An upright traction motor has to stand on a steered wheel unit and turn with it. Please design the piece between them. Heights are from the top face of the slewing ring's inner race, on the steering axis.

- Inner race: 145 mm bore, eight 13.5 mm holes on a 175 mm circle, the first at 22.5°. Six M12 × 150 screws go down through your part and the race into a gearbox, and hold it and its wheel to the race; their heads must bear at 59 mm.
- The fixed race around it has a 222 mm bore up to 9 mm. Fixed screw heads on a 270 mm circle reach up to 35 mm, and a grease elbow among them up to 48 mm.
- Motor: face at 79 mm, 270 mm flange, 129.95 mm spigot 5 mm long, four M10 on a 245 mm circle at 45°.
- A 45 mm shaft runs through the middle.
- A fixed reducer stands 145 mm from the axis, from 23 mm upwards.

The motor with its brake weighs 51 kg and peaks at about 50 N m. Eighty a year.

The part is a spacer that centres the motor over the gearbox, so every locating face should be turned about one axis. I turn it from hollow ductile iron bar, which machines quickly and is ample for a 51 kg motor. The part also lies under the M12 heads that clamp the gearbox to the race: at about 40 kN each, on some 90 mm², they press with about 450 MPa, and ductile iron bears about 600 MPa.

The 210 mm body clears the fixed race's 222 mm bore by 6 mm all round. Only above the fixed screw heads does it widen to a 270 mm flange, 20 mm thick, whose underside is at 59 mm, 24 mm above those heads and 11 mm above the grease elbow. The flange passes the reducer with at least 10 mm to spare.

A 144.95 mm spigot, 5 mm long, centres the part in the ring. The 130 mm bore takes the motor's spigot and leaves the shaft free.

Counterbores 20 mm deep put the M12 heads at 59 mm, below the motor's face. All eight holes are drilled, so the adapter fits at any quarter turn. The four M10 threads run through the full flange, two diameters deep.

The part in build123d (millimetres):

```python
"""Motor adapter."""

import math
from build123d import *

CLEAR = {3: 3.4, 4: 4.5, 5: 5.5, 6: 6.6, 8: 9, 10: 11, 12: 13.5, 16: 17.5, 20: 22, 22: 22.5}
GEAR_Z = 365
GEAR_W = 28
RING_Z = GEAR_Z + GEAR_W + 3
RING_BORE = 145
RING_H = 50
RING_TOP = RING_Z + RING_H - 5
INNER_PCD = 175
MOTOR_PCD = 245
ADAPTER_TOP = 520
MOTOR_PILOT = 130
ADD, CUT = Mode.ADD, Mode.SUBTRACT
UP = (0, 0, 1)
DOWN = (0, 0, -1)


def bolt_circle(d, count, start=0):
    return [(d / 2 * math.cos(a), d / 2 * math.sin(a)) for a in (math.radians(start + 360 * k / count) for k in range(count))]


def polygon(corners, ease=fillet):
    """A sketch through corners (x, y) or (x, y, size); size rounds or chamfers that corner."""
    points = [c[:2] for c in corners]
    area = sum(a[0] * b[1] - b[0] * a[1] for a, b in zip(points, points[1:] + points[:1]))
    with BuildSketch() as sketch:
        Polygon(*(points if area > 0 else points[::-1]), align=None)
        for x, y, size in (c for c in corners if len(c) > 2):
            ease(sketch.vertices().sort_by_distance((x, y, 0))[0], size)
    return sketch.sketch


def boss(d, length, points=((0, 0, 0),), way=UP, mode=ADD):
    with Locations(*(Location(Plane(origin=p, z_dir=way)) for p in points)):
        Cylinder(d / 2, length, align=(Align.CENTER, Align.CENTER, Align.MIN), mode=mode)


def drill(d, depth, points=((0, 0, 0),), way=UP):
    boss(d, depth, points, way, CUT)


def turned(*corners, at=Location(), mode=ADD):
    """Revolves a half section about z. Corners are (diameter, z) or (diameter, z, chamfer)."""
    section = at * (Plane.XZ * polygon([(c[0] / 2, *c[1:]) for c in corners], chamfer))
    revolve(section.faces(), Axis.Z.located(at), mode=mode)


INNER_BOLTS = bolt_circle(INNER_PCD, 8, 22.5)
MOTOR_BOLTS = bolt_circle(MOTOR_PCD, 4, 45)

top, pilot = ADAPTER_TOP - RING_TOP, RING_BORE - 0.05
with BuildPart() as part:
    turned((MOTOR_PILOT, -5, 0.5), (pilot, -5, 1), (pilot, 0), (210, 0, 1), (210, top - 20), (270, top - 20, 1), (270, top, 1), (MOTOR_PILOT, top, 1))
    with Locations(*((x, y, top) for x, y in INNER_BOLTS)):
        CounterBoreHole(CLEAR[12] / 2, 10, 20)
    drill(10, 20, [(x, y, top) for x, y in MOTOR_BOLTS], DOWN)

result = part.part
```
